This is the piece that the wearer feels: it holds the palm inside a prosthetic hand. Origin on the wrist axis in the hand's middle plane, x to the little finger, y to the back, z to the fingers.

The limb is 52 mm wide about x -3, from y -22 to 16.6, and ends round at z 48. Round it the hand is hollow: 57 mm wide, a flat floor at y -26.6, the back at 19.7. In the floor a keyway, 9.3 wide and 1.1 deep, runs from the mouth to an M4 screw at x 3, z 9; its insert is 5 by 4 mm. In the ceiling at x -2, y -3 is a 10.4 mm hole, from z 57.5 to 60.8.

It must slide out between hinge legs 57 mm apart, each with a foam pad that stands 0.5 mm inward. Wrist stops close at z 9, y 9 to 15, on both sides, and skin must stay out of them. Leaning brings 200 N. No metal on the skin; sweat. 400 a year, each to another limb.

Every limb differs, so the shape comes from a scan and is sintered in PA12, then tumbled smooth for the skin.

Outside it is 55.6 mm wide, which passes the pads with 0.2 mm a side and leaves side walls of 1.6 mm. The mouth flares into a rolled rim, since a plain edge would cut into the wrist. The rim's height varies round the limb, so that it covers both stops.

The palm side is flat and rests on the hand's floor, where a lean presses it. That wall is about 4.4 mm thick, because it has to take the insert. A 9 mm boss, 1.1 high, slides along the keyway and adds depth. The insert's hole is blind and leaves about 1 mm of plastic before the skin.

At the far end a 10 mm peg reaches z 60.5 and plugs into the ceiling. Peg and boss locate the socket, so one screw holds it.

CAD program (CadQuery, mm):

```python
"""Limb socket."""

import math
import cadquery as cq

WRIST_X = -3  # the middle of the wrist lies toward the thumb
HEEL_SCREW_AT = (3, 9)  # x, z
SOCKET_FLAT_Y = -26.6
SOCKET_OUTSIDE = [  # height, half width, palm, back, fullness of the palm, share of the rim's line that the height counts from
    (1, 27.8, -26.9, 19.3, 2.3, 1), (2.4, 27.8, -26.9, 19, 2.3, 1), (5, 27.8, -26.9, 18.5, 2.3, 1), (11, 27.8, -26.7, 18.2, 2.3, 0.7),
    (20, 27.7, -25.3, 17.9, 2.3, 0.3), (31, 27, -23.6, 16.6, 2.3, 0)]
SOCKET_INSIDE = [  # the palm wall is thicker over the insert
    (4.5, 26.2, -22.2, 16.6, 2.8, 1), (10.5, 26.1, -22, 16.4, 2.9, 0.7), (19, 25.9, -21.9, 16.1, 2.7, 0.3), (29.2, 25.2, -21.5, 14.8, 2.4, 0)]
SOCKET_FLARE = [(0.15, 2.2), (0.4, 0.6), (0.68, 0), (0.92, 0.3)]  # the mouth flares into a rolled rim: share of the way out through the wall, height
SOCKET_RIM = [(0, 3), (52, 3), (76, 8), (104, 8), (128, 3), (205, 3), (236, 4.5), (280, -3.3), (295, 3), (360, 3)]  # angle, z: it covers both wrist stops
SOCKET_DOME = 19
SOCKET_BOSS = (9, 1.1)  # diameter, height: it stands outside, and slides into a keyway of the hand body
SOCKET_PEG, SOCKET_PEG_AT = (10, 11.5), (-2, -3, 60.5)  # diameter, length; its end: it plugs into the hand body's ceiling
INSERT_M4 = (5, 4, 4)


def polar(radius, angle, centre=(0, 0)):
    return (centre[0] + radius * math.cos(math.radians(angle)), centre[1] + radius * math.sin(math.radians(angle)))


def oval(x0, x1, y0, y1, below=2.3, above=2.5, count=32, rise=lambda angle: 0):
    """A full oval between these sides: 2 is an ellipse, 6 nearly square."""
    points = []
    for k in range(count):
        u, v = polar(1, 360 * k / count)
        power = above if v > 0 else below
        reach = (abs(u) ** power + abs(v) ** power) ** (-1 / power) / 2
        points.append(cq.Vector((x0 + x1) / 2 + (x1 - x0) * u * reach, (y0 + y1) / 2 + (y1 - y0) * v * reach, rise(360 * k / count)))
    return cq.Wire.assembleEdges([cq.Edge.makeSpline(points, periodic=True, parameters=list(range(count + 1)))])


def evenly(rows, count=20):
    """Rows at even steps, on smooth curves that pass through the given ones and never overshoot them."""
    steps = [math.hypot(b[0] - a[0], max(abs(v - u) for u, v in zip(a[1:5], b[1:5]))) for a, b in zip(rows, rows[1:])]
    rates = [[(v - u) / step for u, v in zip(a, b)] for a, b, step in zip(rows, rows[1:], steps)]
    slopes = [rates[0], *([2 * p * q / (p + q) if p * q > 0 else 0 for p, q in zip(a, b)] for a, b in zip(rates, rates[1:])), rates[-1]]
    for i in range(count):
        run, k = i * sum(steps) / (count - 1), 0
        while k < len(steps) - 1 and run > steps[k]:
            run, k = run - steps[k], k + 1
        t = run / steps[k]
        yield [(1 - t) ** 2 * ((1 + 2 * t) * a + run * p) + t * t * ((3 - 2 * t) * b + (run - steps[k]) * q)
               for a, b, p, q in zip(rows[k], rows[k + 1], slopes[k], slopes[k + 1])]


def socket_rim(angle):
    """The height of the socket's rim: it runs smoothly from one given place to the next."""
    (start, low), (end, high) = next(pair for pair in zip(SOCKET_RIM, SOCKET_RIM[1:]) if angle < pair[1][0])
    return low + (high - low) * math.sin(math.pi / 2 * (angle - start) / (end - start)) ** 2


def socket_skin():
    """The inside, the rolled rim and the outside, sewn into one skin."""
    def ring(z, half, palm, back, full, share):
        return oval(WRIST_X - half, WRIST_X + half, palm, back, full, count=64, rise=lambda angle: z + share * socket_rim(angle))

    def domed(rows):
        z, half, palm, back, *rest = rows[-1]
        y, depth = (palm + back) / 2, (back - palm) / 2
        dome = [(z + SOCKET_DOME * rise, half * size, y - depth * size, y + depth * size, *rest)
                for size, rise in (polar(1, angle) for angle in (28, 50, 68, 84))]
        return [ring(*row) for row in evenly(rows + dome, 24)]

    def wall(rings):
        return next(face for face in cq.Solid.makeLoft(rings).Faces() if face.geomType() != "PLANE")

    inside, outside = domed(SOCKET_INSIDE), domed(SOCKET_OUTSIDE)
    flare = [(z, *(a + out * (b - a) for a, b in zip(SOCKET_INSIDE[0][1:], SOCKET_OUTSIDE[0][1:]))) for out, z in SOCKET_FLARE]
    rim = [ring(*row) for row in evenly([SOCKET_INSIDE[0], *flare, SOCKET_OUTSIDE[0]], 12)]
    walls = [wall(rings) for rings in (inside, rim, outside)]
    caps = [cq.Face.makeFromWires(rings[-1]) for rings in (inside, outside)]
    return cq.Solid.makeSolid(cq.Shell.makeShell([*walls, *caps]))


screw_x, screw_z = HEEL_SCREW_AT
flat = cq.Workplane("XZ", origin=(0, SOCKET_FLAT_Y, 0))
boss_end = cq.Workplane("XZ", origin=(screw_x, SOCKET_FLAT_Y - SOCKET_BOSS[1], screw_z))
peg = (
    cq.Workplane("XY", origin=SOCKET_PEG_AT)
    .circle(SOCKET_PEG[0] / 2)
    .extrude(-SOCKET_PEG[1])
    .faces(">Z")
    .chamfer(1)
)

result = (
    cq.Workplane(obj=socket_skin())
    .cut(flat.rect(200, 200).extrude(10))
    .union(boss_end.circle(SOCKET_BOSS[0] / 2).extrude(-3))
    .cut(boss_end.circle(INSERT_M4[0] / 2).extrude(-(INSERT_M4[2] + 0.6)))  # blind: no metal meets the skin
    .union(peg)
)
```
